Background: the electrical housings on a robot tool changer are closed at the outer end by a screwed plate. The joint between them needs a seal against splashed water and weld-shop dust, to IP54.

What the seal meets, measured from the centre of the joint:
- two flat metal faces, each 97 mm wide and 43 mm high, with no groove in either;
- a window in the housing, 74 x 31 mm with 6.5 mm corners, that must stay open for wires and sockets;
- four M4 screws at 44 mm to each side and 15.5 mm up and down.

The plate is tightened until 0.8 mm is left between the faces. It comes off for repairs, so the seal must be easy to replace. 1,200 a year are needed.

With two flat faces and no groove, a flat gasket over the whole joint is the simplest seal. An O-ring would need a groove milled in every housing or plate.

I cut it from 1 mm EPDM sheet, which stands water and weather. Closed to 0.8 mm it is squeezed by 20%. Cutting from sheet needs no mould.

The outline follows the faces, with 2 mm corners, and the window follows the housing's. That leaves a sealing band 6 mm wide above and below the window and 11.5 mm at the sides. The screws pass through the wide side bands, in 4.2 mm holes that clear the M4 threads. Over 6 mm of rubber remains between each hole and the window's rounded corner, so water that creeps along a screw still meets a seal.

The part in OpenSCAD (millimetres):

```openscad
// End gasket, drawn in the housing's place: its width runs along Y and its height along Z.
//
// It fills x = 243 to 244, and the centre of the joint is at y = 0, z = -6.5.

$fn = 96;

module_top = 15;
case_half = 48.5;
case_end = 243;
case_bottom = -28;
case_corner = 6.5;
case_mid = (module_top + case_bottom) / 2;
window = [74, 31];
gasket_thick = 1;
end_screws = [for (y = [-44, 44], z = [-15.5, 15.5]) [y, case_mid + z]];

// Drawn in (y, z), facing +X.
module at_x(x) {
    translate([x, 0, 0]) rotate([90, 0, 90]) children();
}

module rounded_rectangle(size, r) {
    offset(r = r) square([size[0] - 2 * r, size[1] - 2 * r], center = true);
}

module gasket() {
    at_x(case_end)
        linear_extrude(height = gasket_thick)
            difference() {
                translate([0, case_mid])
                    difference() {
                        rounded_rectangle([2 * case_half, module_top - case_bottom], 2);
                        rounded_rectangle(window, case_corner);
                    }
                for (p = end_screws)
                    translate(p) circle(r = 2.1);
            }
}

gasket();
```
